On a stand that follows a welding machine, a second torch may later be set up at different heights. Its bracket, 60 mm tall, has jaws that reach in by up to 35 mm and open to 15 mm, and it should move by hand over 350 mm. Two upright steel channels, 200 mm wide, stand with their webs facing each other, 437 mm apart; each needs something on its web for the jaws to grip, flush with the channel's front edge. The torch and its bracket weigh 10 kg, with their weight 200 mm out. That makes 24 pieces a year.

The jaws need a straight lip with two flat sides, and a stock flat bar is just that. I take 40 × 12 mm and weld it by its narrow edge to the web. It then stands out by 40 mm, which leaves 5 mm behind the jaws for the weld, and the jaws have 3 mm of play before they are tightened.

The bracket needs 350 + 60 = 410 mm. The bar is 460 mm long, so the bracket never hangs over an end.

The weight makes 20 N m. Over the bracket's height that is a pair of forces of about 330 N, which bend the lip at its root to roughly 9 N/mm². Mild steel S235 is ample, and the bar is only sawn to length.

The part in OpenSCAD (millimetres):

```openscad
// Slideway.

$fn = 96;

slideway = [40, 12, 460];

cube(slideway);
```
